A slim camera mast stands on the lid of a robot, and needs a base. The mast is a stainless tube, 25 outside and 21 inside, upright in the middle of your part. The lid offers four M6 threads on a circle of 66 about the same centre, at 45° to the robot's length; they take button heads of 10.5.

Three wire stays hold the top of the mast. What reaches the base is the weight of about 4 kg, the stays' pull downwards, and 13 N m of bending in any direction when the robot jolts. The mast's upper end is closed, and the finished mast goes through a pickling bath. Water and foam run over the base in use. Thirty a year.

With the stays at the top, 13 N m is all the bending there is. Across the screws' 66 mm circle that pulls the worst one with about 200 N, so a plain disc is enough and needs no gussets.

I cut it from 4 mm 304 sheet, 90 across. The screws keep 12 mm to the rim, and their heads stand 15 mm off the tube, which leaves room for the weld and a key. Their holes are 6.6.

The centre hole is 21, the same as the tube's inside. Since the top is closed, this is where pickling acid runs out again. The tube stands on the disc and is welded round its outside. The laser cuts all holes in one go, and tumbling takes off the burr.

The model, in CadQuery:

```python
"""Mast foot."""

import cadquery as cq

CLEAR = {3: 3.4, 4: 4.5, 5: 5.5, 6: 6.6, 8: 9, 10: 11, 12: 13.5, 16: 17.5}  # ISO 273 medium holes
MAST_D = 25
MAST_WALL = 2
MAST_PLATE_D = 90
MAST_PLATE_T = 4
MAST_SCREWS = 66

result = (
    cq.Workplane("XY")
    .circle(MAST_PLATE_D / 2)
    .circle(MAST_D / 2 - MAST_WALL)
    .extrude(MAST_PLATE_T)
    .faces(">Z")
    .workplane(origin=(0, 0, MAST_PLATE_T))
    .polarArray(MAST_SCREWS / 2, 45, 360, 4)
    .hole(CLEAR[6])
)
```
